The upper stage of a folding camera arm hangs on this bar, which takes 34 N m from the elbow shaft, three times that in shocks, and reaches a wrist pin 545 mm away. The 25 mm elbow shaft is hollow and has a 43 mm flange with six M4 screws and three 4 mm dowels on a 35 mm circle, 14 mm from the bearing ring that the bar must bear on. A gear sector on the shaft sets their angle: one dowel lies 45.1° from the line to the wrist, toward the parallel bar, and the screws start 30° on from it, 60° apart. The elbow's case stands 4 mm proud of that ring, with a 35 mm opening. The 17 mm wrist pin takes two 17 × 26 × 5 mm bearings with a 6 mm spacer between them, the first starting 6 mm farther out than the elbow's ring. A 6 mm cable comes out of the shaft's flange end and must leave toward the opposite face shortly before the wrist, a parallel bar's edge comes within 29 mm of the centreline, and a lid with a hollow 10 mm deep will close the cable's way; 100 a year, outdoors.

The bar is a beam and a cable duct at once. I mill it from 25 mm 6061 plate, as the boss at the elbow makes it 22 mm thick overall. The bar itself is 16 mm thick and 36 mm wide, with a channel 24 mm wide and 13 mm deep. That leaves two 6 mm rails and a 3 mm floor. At the elbow end the first two lid threads cut the section from 47,200 to 35,000 mm⁴, and 34 N m gives 34,000 × 18 / 35,000 = 17.5 MPa, about 52 MPa in a shock.

The hub widens to 50 mm round the shaft's flange, still inside the neighbour's 29 mm. A 29 mm boss reaches the bearing ring, and the flange sits in a pocket 8 mm deep. The flange fills 3 mm of that, and the 5 mm left is too little for the 6 mm cable, so the cable turns in the lid's hollow and drops from there into the channel; a flat lid would crush it. Dowel holes carry the torque and M4 threads clamp.

Near the wrist a 38 × 14 mm window lets the cable out through the floor. The eye has a bearing seat in each face, with a land between them. Six M3 threads in the rails hold the lid.

The model, in build123d:

```python
"""Top bar.

The elbow's axis is x = z = 0 and the wrist's is x = 545. y counts from the robot's middle plane:
the elbow's bearing ring ends at y = 49 and the bar lies from 55 to 71, its channel open toward +y.
The parallel bar lies toward +z.
"""

import math
from build123d import *

UPPER_L, UPPER_ANGLE = 545, 29.5  # from pin to pin, and the bar's slope at zero lift
LIFT_RANGE = (-25, 46)
SLIP = 0.04  # play of spigots and hubs; on a bought part or a bearing's shaft it goes into the bore
GRIP = 0.01  # bearing seats in aluminium
SMALL_DOWEL_SEAT = 3.98
BEARINGS = {"688": (8, 16, 5, 10.6), "6800": (10, 19, 5, 12.9), "6803": (17, 26, 5, 19.9), "6804": (20, 32, 7, 23.8), "6805": (25, 37, 7, 28.8)}  # bore, outside, width, inner ring
SEATS = {size: round(sizes[1] - GRIP, 2) for size, sizes in BEARINGS.items()}
BAR_Y = (55, 71)
BAR_W = 36
RAIL = 6
TOP_HUB = [(-25, 11), (-11, 25), (14, 25), (28, BAR_W / 2, 9)]
TOP_COVER_SCREWS = [(x, z) for x in (36, 270, UPPER_L - 46) for z in (-(BAR_W - RAIL) / 2, (BAR_W - RAIL) / 2)]
SECTOR_Z = 35
SECTOR_Y = (25, 42)
SECTOR_PCD = 35
SHAFT_NECK = 21
SHAFT_D = 25
ELBOW_BEARING_Y = (SECTOR_Y[0] - BEARINGS["6805"][2], SECTOR_Y[1] + BEARINGS["6805"][2])  # their outer faces
SHAFT_FLANGE_Y = SECTOR_Y[1] + SHAFT_NECK


def toward(length, angle, start=(0, 0)):
    return start[0] + length * math.cos(math.radians(angle)), start[1] + length * math.sin(math.radians(angle))


SECTOR_A_ANGLE = -sum(LIFT_RANGE) / 2  # turn of the elbow's other gear sector; the shaft's own follows from it and sets the angle of the bar's screws and dowels
SECTOR_B_ANGLE = 180 - SECTOR_A_ANGLE + 180 / SECTOR_Z
ADD = Mode.ADD
CUT = Mode.SUBTRACT
CENTRE = [(0, 0)]
AXES = {"x": (1, 0, 0), "y": (0, 1, 0), "z": (0, 0, 1)}


def spot(axis, level, u=0, v=0):
    """The point at that level along the axis; u and v are the other two coordinates in the order x, y, z."""
    return {"x": (level, u, v), "y": (u, level, v), "z": (u, v, level)}[axis]


def level_plane(axis, level):
    return {"x": Plane.YZ.offset(level), "y": Plane.XZ.offset(-level), "z": Plane.XY.offset(level)}[axis]


def ring_of(pcd, count, start=0, centre=(0, 0)):
    return [toward(pcd / 2, start + 360 * k / count, centre) for k in range(count)]


def both_sides(half):
    """A closed outline from its half at positive v."""
    return [*half, *[(u, -v, *rest) for u, v, *rest in reversed(half) if v]]


def outline(points, radius=0):
    """A polygon with rounded corners; a third number gives that corner its own radius."""
    with BuildSketch(mode=Mode.PRIVATE) as sketch:
        with BuildLine():
            Polyline(*[p[:2] for p in points], close=True)
        make_face()
        for u, v, *own in points:
            if size := (own[0] if own else radius):
                fillet(sketch.vertices().sort_by_distance((u, v, 0))[0], size)
    return sketch.sketch


def rectangle(u0, u1, v0, v1, radius=0):
    return outline([(u0, v0), (u1, v0), (u1, v1), (u0, v1)], radius)


def blended(radius, *shapes):
    """Sketches joined into one, with a cutter's radius where they meet."""
    with BuildSketch(mode=Mode.PRIVATE) as sketch:
        add(list(shapes))
        own = [v.center() for shape in shapes for v in shape.vertices()]
        fillet([v for v in sketch.vertices() if all((v.center() - p).length > 0.01 for p in own)], radius)
    return sketch.sketch


def disc(d, at=(0, 0)):
    with BuildSketch(mode=Mode.PRIVATE) as sketch:
        with Locations(at):
            Circle(d / 2)
    return sketch.sketch


def prism(sketch, start, end, axis="z", mode=ADD):
    extrude(level_plane(axis, min(start, end)) * sketch, abs(end - start), dir=AXES[axis], mode=mode)


def rods(d, start, end, at=CENTRE, axis="z", mode=ADD):
    with Locations(*[Plane(spot(axis, (start + end) / 2, *p), z_dir=AXES[axis]) for p in at]):
        Cylinder(d / 2, abs(end - start), mode=mode)


def holes(d, start, end, at=CENTRE, axis="z"):
    rods(d, start, end, at, axis, CUT)


def lead_in(d, level, way, at=CENTRE, axis="z", size=0.5):
    """A 90 degree cone at the mouth of a hole that runs in along way, +1 or -1."""
    with Locations(*[Plane(spot(axis, level + way * size / 2, *p), z_dir=Vector(AXES[axis]) * way) for p in at]):
        Cone(d / 2 + size, d / 2, size, mode=CUT)


def eyes(centres, near, far):
    """Seats for two 6803 bearings, one from each face."""
    outside, width = SEATS["6803"], BEARINGS["6803"][2]
    holes(round(outside) - 2.4, near, far, centres, "y")
    for level, way in ((near, 1), (far, -1)):
        holes(outside, level, level + way * width, centres, "y")
        lead_in(outside, level, way, centres, "y", 0.3)


TOP_SHAFT_SCREWS, TOP_SHAFT_DOWELS = (ring_of(SECTOR_PCD, count, start + SECTOR_B_ANGLE - 180 + UPPER_ANGLE) for count, start in ((6, 30), (3, 0)))

(near, far), room = BAR_Y, BAR_W / 2 - RAIL
with BuildPart() as bar:
    prism(outline(both_sides([*TOP_HUB, (UPPER_L, BAR_W / 2)])) + disc(BAR_W, (UPPER_L, 0)), near, far, "y")
    rods(29, ELBOW_BEARING_Y[1], near, axis="y")
    holes(SHAFT_D + SLIP, ELBOW_BEARING_Y[1], far, axis="y")
    lead_in(SHAFT_D + SLIP, SHAFT_FLANGE_Y, -1, axis="y")
    prism(blended(6.5, disc(44), rectangle(0, 50, -8, 8)), SHAFT_FLANGE_Y, far, "y", CUT)
    holes(4, near, SHAFT_FLANGE_Y, TOP_SHAFT_SCREWS, "y")
    holes(SMALL_DOWEL_SEAT, near, SHAFT_FLANGE_Y, TOP_SHAFT_DOWELS, "y")
    prism(rectangle(30, UPPER_L - 40, -room, room, 6.5), near + 3, far, "y", CUT)  # cable channel
    prism(rectangle(UPPER_L - 84, UPPER_L - 46, -7, 7, 6.5), near, far, "y", CUT)
    eyes([(UPPER_L, 0)], near, far)
    holes(3, far, far - 9, TOP_COVER_SCREWS, "y")

result = bar.part
```
